Inside a 6 kV transformer, two horizontal arms reach out beyond the last coil. Design the upright that ties them together and carries three cross arms. No metal may float near the leads.

Heights are from the ground. The two arms have pairs of 9 mm holes at 681 and 709 mm, and at 941 and 969 mm. The upright lies flat against their faces. The cross arms butt against its edge, with M8 threads at 614 and 642, 734 and 762, and 854 and 882 mm, 10 mm out from the arms' faces. The bolts on hand are glass-epoxy, M8 × 55, and each cross arm wants 15 mm of thread.

Tap leads 8 mm thick are lashed to the upright between 425 and 500 mm. Each cross arm weighs under 1 kg and reaches up to 400 mm. The tank is hot, and is dragged over rock. Yearly need: 300.

The upright has to insulate, stay stiff when hot, and take bolts in two directions. I saw it from 20 mm G10 laminate. Wood or a thermoplastic would creep under the bolts.

The width follows from the cross arms' bolts: 55 - 15 = 40 mm. Their holes run through the full width at mid-thickness, 10 mm from the arms, and leave 5.5 mm of laminate on each side of a 9 mm hole.

It runs from 405 to 980 mm, so it is 575 mm long. The foot gives the lowest tap lead 20 mm to be lashed on, and the head stands 11 mm over the last hole's centre.

Four 9 mm holes go through the face for the arms, and six through the edge. The nearest two of these crossing holes are 25 mm apart in height, so none breaks into another. Each joint has two bolts 28 mm apart, which keeps the arms from turning when the tank is jolted.

The part in build123d (millimetres):

```python
"""Long stile. Ties the two lead arms together, and carries the cross arms on its edge.

Its height runs along y from the foot, which is 405 above the ground; z = 0 lies against the lead arms.
"""

from build123d import *

SADDLE_Z = 170
RAIL_T = 20
CORE_STEPS = [(180, 30), (160, 51), (135, 66), (100, 81), (60, 90)]  # width of the sheets, and how far their packet reaches from the middle
WINDOW_H = 540
FOOT_T = 16
FOOT_PAD_T = 4
HV_H = 440
LEAD_POST_W = 40
LEAD_POST_T = 20
LEAD_ARM_W = 50
LEAD_ARM_Z = 955
LOW_ARM_Z = 695
LEAD_ARM_BOLTS = 28
STILE_FOOT = 405
LEAD_R = 4
LINE_PITCH = 120  # the 6 kV line leads are spaced as if they were bare
TAB_T = 2
START_RISE = 18
CLEAR = {4: 4.5, 5: 5.5, 8: 9, 10: 11, 12: 14, 16: 18}
YOKE_H = CORE_STEPS[0][0]
YOKE_Z = (WINDOW_H + YOKE_H) / 2  # from the middle of the core
FOOT_Z = SADDLE_Z + RAIL_T
CORE_Z = FOOT_Z + FOOT_T + FOOT_PAD_T + YOKE_H / 2 + YOKE_Z
LINE_ZS = [CORE_Z + HV_H / 2 + START_RISE - TAB_T / 2 - k * LINE_PITCH for k in (2, 1, 0)]  # heights at which leads A, B and C pass the posts
CROSS_ARM_ZS = [z - LEAD_R - LEAD_ARM_W / 2 for z in LINE_ZS]
LEAD_ARM_ZS, LOW_ARM_ZS = ([arm - LEAD_ARM_BOLTS / 2, arm + LEAD_ARM_BOLTS / 2] for arm in (LEAD_ARM_Z, LOW_ARM_Z))


def centred(count, pitch):
    return [(k - (count - 1) / 2) * pitch for k in range(count)]


STILE_HOLES = [(0, z - STILE_FOOT) for z in LEAD_ARM_ZS + LOW_ARM_ZS]
STILE_CROSS_ZS = [arm + z for arm in CROSS_ARM_ZS for z in centred(2, LEAD_ARM_BOLTS)]

with BuildPart() as bar:
    Box(LEAD_POST_W, LEAD_ARM_Z + LEAD_ARM_W / 2 - STILE_FOOT, LEAD_POST_T, align=(Align.CENTER, Align.MIN, Align.MIN))
    with Locations(*STILE_HOLES, *[Location((0, z - STILE_FOOT, LEAD_POST_T / 2), (0, 90, 0)) for z in STILE_CROSS_ZS]):
        Hole(CLEAR[8] / 2)

result = bar.part
```
